Two plates under a buoy's collar carry its instrument cylinder on two plastic float halves, one plate on each. Design the plate for the +x half; the −x one should come from the same cutting file.

From the cylinder's axis, with z = 0 on the float's deck:
- The cylinder wall, in 5052 aluminium, is at radius 350 mm; the plate is joined to it for good.
- The float's bore wall carries the load. It stands at radius 364 mm under the deck, and its rounded edge lets the plate bear from radius 380 mm outward.
- Where x is below 207 mm, a recess 52 mm deep in the deck leaves the plate nothing to bear on.
- Two M16 rods at radius 480 mm, ±45 degrees, pull down with 4 kN each, through insulating bushes that need 20 mm holes.
- Upright ribs at ±45 degrees reach out to radius 425 mm.
- A 20 mm upright lifting lug stands at x = 155 mm. Its lower edge runs to y = −510 mm, and its rounded eye overhangs to y = −542 mm; it needs support from below.
- Keep x below 118 mm free for a mast bracket.

A wave can put 11.6 kN on one plate. Salt water; 60 a year.

Wave load, rod pull and lug support all meet in one flat plate, so I cut it by laser from 20 mm 5052 aluminium and weld it to the cylinder.

The main part covers the float's deck from the wall out to radius 440 mm, right above the bore wall that carries the load. It begins at x = 130 mm, clear of the mast bracket. Up to x = 207 mm it spans the recess, and only beyond that does it bear on the deck.

At ±45 degrees, lobes of 65 mm radius reach out round the rods. Beyond the rib's end, 4 kN acts on a 55 mm lever. Over a section 130 mm wide and 20 mm thick that gives about 25 MPa.

A tongue 50 mm wide runs under the lifting lug to y = −530 mm. It leaves 15 mm on each side of the lug for the weld, and stiffens its lower edge.

The rods lie symmetrically about the x-axis, so the plate turned over about the y-axis fits the other half, with its tongue still at −y.

CAD program (FreeCAD, mm):

```python
"""Deck foot. Lies on one half's deck above the wall of its bore, with a lobe for each stay, and a tongue that stiffens the lifting lug. The other foot is the same plate turned over."""

import FreeCAD as App
import Part
from FreeCAD import Vector
from math import cos, radians, sin

STAY_R = 480
STAY_ANGLE = 45
CYL_D = 700
THICK = 20
COLLAR_D = 880
DECK_FOOT_X, DECK_FOOT_LOBE = 130, 65  # the floats carry the cylinder by two feet under its collar
LIFT_X = 155
LIFT_Y = 510
BUSH_HOLE = 20


def polar(r, angle):
    return Vector(r * cos(radians(angle)), r * sin(radians(angle)), 0)


def turn(shape, angle):
    return shape.rotated(Vector(0, 0, 0), Vector(0, 0, 1), angle)


STAYS = [polar(STAY_R, a) for a in (-STAY_ANGLE, STAY_ANGLE)]

# the seams of the large cylinders are turned to -X, clear of the foot
collar = turn(Part.makeCylinder(COLLAR_D / 2, THICK), 180)
bore = turn(Part.makeCylinder(CYL_D / 2, THICK), 180)

side = Part.makeBox(COLLAR_D, COLLAR_D, THICK, Vector(DECK_FOOT_X, -COLLAR_D / 2, 0))
plate = collar.common(side)

# lobe along +X, from the wall of the bore to its round end about the stay
inner = STAY_R - 2 * DECK_FOOT_LOBE
a = Vector(inner, -DECK_FOOT_LOBE, 0)
b = Vector(STAY_R, -DECK_FOOT_LOBE, 0)
c = Vector(STAY_R, DECK_FOOT_LOBE, 0)
d = Vector(inner, DECK_FOOT_LOBE, 0)
outline = Part.Wire([
    Part.LineSegment(a, b).toShape(),
    Part.Arc(b, Vector(STAY_R + DECK_FOOT_LOBE, 0, 0), c).toShape(),
    Part.LineSegment(c, d).toShape(),
    Part.LineSegment(d, a).toShape(),
])
lobe = Part.Face(outline).extrude(Vector(0, 0, THICK))
lobes = [turn(lobe, angle) for angle in (-STAY_ANGLE, STAY_ANGLE)]

# tongue, with its outer corners rounded
end_y = -(LIFT_Y + THICK)
tongue = Part.makeBox(2 * (LIFT_X - DECK_FOOT_X), LIFT_Y + THICK, THICK, Vector(DECK_FOOT_X, end_y, 0))
corners = [
    e for e in tongue.Edges
    if abs(e.CenterOfMass.y - end_y) < 0.01 and abs(e.CenterOfMass.z - THICK / 2) < 0.01
]
tongue = tongue.makeFillet(20, corners)

plate = plate.multiFuse(lobes + [tongue])
holes = [Part.makeCylinder(BUSH_HOLE / 2, THICK, stay) for stay in STAYS]
result = plate.cut([bore] + holes).removeSplitter()
Part.show(result)
```
